Needed: the rotor of a small water pump, 60,000 a year. Depths count down from the roof of the pump chamber.
- Chamber: 19 mm high, its side wall nowhere nearer than 20 mm to the axis. Water enters through a 26 mm hole in the floor and leaves sideways.
- Shaft: 3.175 mm, through the roof. A flat, leaving 2.7 mm, begins with a shoulder at 2 mm depth. From 8.2 mm to its end at 14 mm the shaft has an M3 thread for a lock nut, 5.5 mm across flats.
- Duty: about 60 L/min at 2,800 rpm, clockwise seen from above, 0.03 N m; 0.1 N m if it jams.
- It must not touch roof or floor, however hard the nut is tightened.
- Chlorinated water with fine sand, 5 to 35 °C.

The nut must clamp against something other than the roof. The bore's lead-in cone ends on the shoulder of the shaft's flat, which sets the back 1 mm below the roof. The hub ends at 8.5 mm depth, 0.3 mm past the start of the thread, so the nut reaches it, yet could draw the rotor up by no more than that if the shoulder gave way.

A D-shaped bore takes the torque. At 0.1 N m the bearing half of the flat presses with about 19 MPa on average and twice that at its edge, which glass-filled polypropylene carries; it also bears chlorine.

The rotor is 32 mm across and 17 mm high, leaving 1 mm over the floor. Its rim runs at 4.7 m/s. Five blades, 1.6 mm thick at the back and 1.2 mm at their lower ends, curve back against the rotation. Their inner lower corners are cut at 45° to open the way in from the floor hole. I leave the underside without a second disc: then blades and hub all draw from one mould half, and sand has no narrow gap to lodge in.

CAD program (build123d, mm):

```python
"""Impeller. Its origin is on its back, 1 mm below the chamber's roof, and z points up."""

import math
from build123d import *

DRAFT = 1
RIB_DRAFT = 0.6
IMPELLER_D = 32
IMPELLER_H = 17
IMPELLER_HUB_L = 7.5
BLADES = 5
SHAFT_D = 3.175
SHAFT_FLAT = 2.7
HANGING = (Align.CENTER, Align.CENTER, Align.MAX)
FAR = 500


def slope(degrees):
    return math.tan(math.radians(degrees))


def toward(degrees):
    return Vector(math.cos(math.radians(degrees)), math.sin(math.radians(degrees)))


def peg(x, y, root, tip, d, draft=RIB_DRAFT):
    """A boss or core pin along z, of diameter d at its tip."""
    place, length = Plane((x, y, root), z_dir=(0, 0, tip - root)), abs(tip - root)
    return Solid.make_cone(d / 2 + length * slope(draft), d / 2, length, place) if draft else Solid.make_cylinder(d / 2, length, place)


def beyond(point, normal, inset=0):
    """All that lies past a plane, which is set back by inset."""
    normal = Vector(normal).normalized()
    return Plane(Vector(point) - normal * inset, z_dir=normal) * Solid.make_box(2 * FAR, 2 * FAR, FAR, Plane((-FAR, -FAR, 0)))


def d_section(d, flat, z0, z1):
    return peg(0, 0, z0, z1, d, 0) - beyond((flat - d / 2, 0, 0), (1, 0, 0))


with BuildPart() as impeller:
    for k in range(BLADES):
        with BuildSketch(Plane.XY.rotated((0, 0, 360 * k / BLADES))):
            with BuildLine(mode=Mode.PRIVATE) as line:
                ThreePointArc(toward(0) * 9, toward(36) * 12.3, toward(70) * (IMPELLER_D / 2 - 0.9))
            SlotArc(line.wire(), 1.6)
        extrude(amount=-IMPELLER_H, taper=RIB_DRAFT)
    add(peg(0, 0, -IMPELLER_H, -IMPELLER_H + 4, 15, 45), mode=Mode.SUBTRACT)
    Cylinder(IMPELLER_D / 2, 2, align=HANGING)
    add(peg(0, 0, 0, -IMPELLER_HUB_L, SHAFT_D + 4, DRAFT))
    add(d_section(SHAFT_D + 0.1, SHAFT_FLAT + 0.1, 0, -IMPELLER_HUB_L), mode=Mode.SUBTRACT)  # it slides on, and the flat drives it
    add(peg(0, 0, 0, -1, SHAFT_D + 0.15, 15), mode=Mode.SUBTRACT)  # leads in, and ends on the shoulder of the shaft's flat

result = impeller.part
```
